- Job: close the space round the front end of a spraying drone's tank, so that it can be hosed clean. It carries no load but wind and its own weight.
- Datum: aircraft centre, y forward, z up from the ground.
- The tank's side wings end at y 172. Its filling spout, 210 mm wide, comes out through the fairing: the underside crosses y 320 at z 526 and climbs forward. On top of it, at y 465, stands the filler neck, 140 mm across and up to z 754 with its lid off.
- Four upright tabs with M5 screws, at x ±340, y 201, z 385 and 605, face inward and are turned 3 degrees toward the rear. The fairing goes in between them from below; then tabs and fairing go onto the tank together, from the front.
- The tank goes up into the aircraft with the fairing already on; there a cross tube overhead leaves room up to z 769.
- The same forming tool must make the rear fairing, which sits turned half round and needs an upright face at y -372, z 455 for an 80 mm wide radar; on this one that is y 372.
- Sun, pesticide, stones; 150 a year.

A large, shallow, unloaded shell suits thermoforming, and one tool for front and rear halves its cost. HDPE resists the chemicals and dents rather than cracks, but only a UV-stabilised grade stays so in the sun. The nominal wall is 3 mm. Forming stretches the sheet from about 0.30 m² at the opening to about 0.56 m², 1.9 times, so a mean wall of 3 mm takes 6 mm sheet.

The shell starts at y 178, 6 mm clear of the tank's wings, and is 142 mm deep to its main face. The sides have 3 degrees of draft, which also lays them flat against the turned tabs. Large corners of 32 mm keep the sheet from thinning much further there and are easy to hose clean. The bulge to y 372 is the rear radar's seat; here it only comes with the tool.

A window 215 mm wide is routed from z 518 upward and on into the roof, back to y 226. So the fairing passes over the spout from the front, with 2.5 mm at each side. The strip of roof left behind the window reaches down to z 735, 19 mm below the top of the filler neck, so fairing and tabs come in lifted by 30 mm and are let down once the strip is past the neck. Four 7 mm holes take M5 blind rivet nuts, because 3 mm of HDPE won't hold a thread.

The part in CadQuery (millimetres):

```python
"""Front fairing."""

import math
import cadquery as cq


def polar(r, angle):
    return r * math.cos(math.radians(angle)), r * math.sin(math.radians(angle))


SIDES = (1, -1)
FRAME_D = 28
BAR_Z = 783
HOOP_X = 360
HOOP_Y = 160
TANK_WALL = 3
TANK_SHOULDER = 700
TANK_TOP = 745
SHOULDER = 22
WING_Y = 172
SPOUT_W = 210
SPOUT_ROUND = 12
SPOUT_TOP = 732
SPOUT_BLEND = 4
SPOUT = [(372, 592), (550, 702), (550, SPOUT_TOP)]  # y, z
INSERT_D = 7
INSERT_HEAD = 1
TANK_Y, TANK_KNEE, TANK_ROUND, FUNNEL = 320, 325, 32, 18
FAIRING_Y = WING_Y + 6
FAIRING_DRAFT, SLOPE_DRAFT = 3, 9
CHIN = [(300, 342), (335, 345), (SPOUT[0][0], 395), (SPOUT[0][0], 500), (300, 510)]  # y, z; it ends short of the spout
WINDOW_W, WINDOW_Y, WINDOW_Z = SPOUT_W + 5, 226, 518  # the spout passes through it
TAB_T = 3
TAB_SCREW = 42
TABS_Z = (385, 605)


def facet(bearing, distance, z, slope, inset):
    """A plane that looks outward along the bearing; slope 0 looks up, 90 is upright, 180 looks down."""
    up, out = polar(1, slope)
    normal = cq.Vector(*polar(out, bearing), up)
    origin = cq.Vector(*polar(distance, bearing), z) - normal * inset
    return cq.Plane(origin, cq.Vector(*polar(1, bearing + 90), 0), normal)


def trim(body, plane):
    """The part of the body that lies behind the plane."""
    return body.intersect(cq.Workplane(plane).rect(4 * BAR_Z, 4 * BAR_Z).extrude(-2 * BAR_Z))


Z = cq.Vector(0, 0, 1)


def turned_half(point, s):
    return cq.Vector(s * point.x, point.y, point.z)


SIDE_NORMAL = cq.Vector(*polar(1, FAIRING_DRAFT), 0)
SIDE_WAY = cq.Vector(*polar(1, 90 + FAIRING_DRAFT), 0)
SIDE_AT = cq.Vector(HOOP_X, HOOP_Y, 0) - SIDE_NORMAL * (FRAME_D / 2 + TAB_T + INSERT_HEAD)  # the tabs lie between the frame's upright tubes and the fairing's side


def fairing_body(inset):
    """The outside of the shape that front and rear fairing share, or with inset its inside."""
    profile = cq.Workplane("YZ").polyline(CHIN).close()
    if inset:
        profile = profile.offset2D(-inset, "intersection")
    chin = profile.extrude(SPOUT_W, both=True)
    for bearing in (FAIRING_DRAFT, 180 - FAIRING_DRAFT):
        chin = trim(chin, facet(bearing, SIDE_NORMAL.dot(cq.Vector(SPOUT_W / 2, TANK_Y, 0)), 0, 90, inset))
    chin = chin.edges("not <Y").fillet(SPOUT_ROUND - inset)

    back, front = FAIRING_Y - 2 * TANK_ROUND, TANK_Y - inset
    body = cq.Workplane("XY", origin=(0, back, 0)).box(
        2 * HOOP_X, front - back, BAR_Z, centered=(True, False, False)
    )
    body = trim(body, facet(90, FAIRING_Y, TANK_TOP, FAIRING_DRAFT, inset))
    for z, slope, turn in (
        (TANK_KNEE, 180 - FUNNEL, SLOPE_DRAFT),
        (TANK_SHOULDER, SHOULDER, SLOPE_DRAFT),
        (TANK_KNEE, 90, FAIRING_DRAFT),
    ):
        body = trim(body, facet(90, TANK_Y, z, slope, inset))
        for bearing in (turn, 180 - turn):
            distance = cq.Vector(*polar(1, turn), 0).dot(SIDE_AT)
            body = trim(body, facet(bearing, distance, z, slope, inset))
    body = body.edges("not <Y").fillet(TANK_ROUND - inset)

    # the chin blends into the front where the two meet
    seam = cq.selectors.BoxSelector(
        (-SPOUT_W, front - 2, 0), (SPOUT_W, front + 2, BAR_Z), boundingbox=True
    )
    body = body.union(chin).edges(seam).fillet(SPOUT_BLEND + inset)
    return trim(body, cq.Plane((0, FAIRING_Y, 0), (1, 0, 0), (0, -1, 0)))


TAB_INSERTS = [
    (turned_half(SIDE_AT + SIDE_WAY * TAB_SCREW + Z * z, s), turned_half(SIDE_NORMAL, s))
    for s in SIDES
    for z in TABS_Z
]

window = (
    cq.Workplane("XZ", origin=(0, WINDOW_Y, (WINDOW_Z + BAR_Z) / 2))
    .rect(WINDOW_W, BAR_Z - WINDOW_Z)
    .extrude(-TANK_Y)
    .edges("|Y")
    .fillet(SPOUT_ROUND)
)

shell = fairing_body(0).cut(fairing_body(TANK_WALL)).cut(window)
for place, out in TAB_INSERTS:
    hole = cq.Workplane(cq.Plane(place + out, Z, out * -1)).circle(INSERT_D / 2).extrude(2 * TANK_WALL)
    shell = shell.cut(hole)

result = shell
```
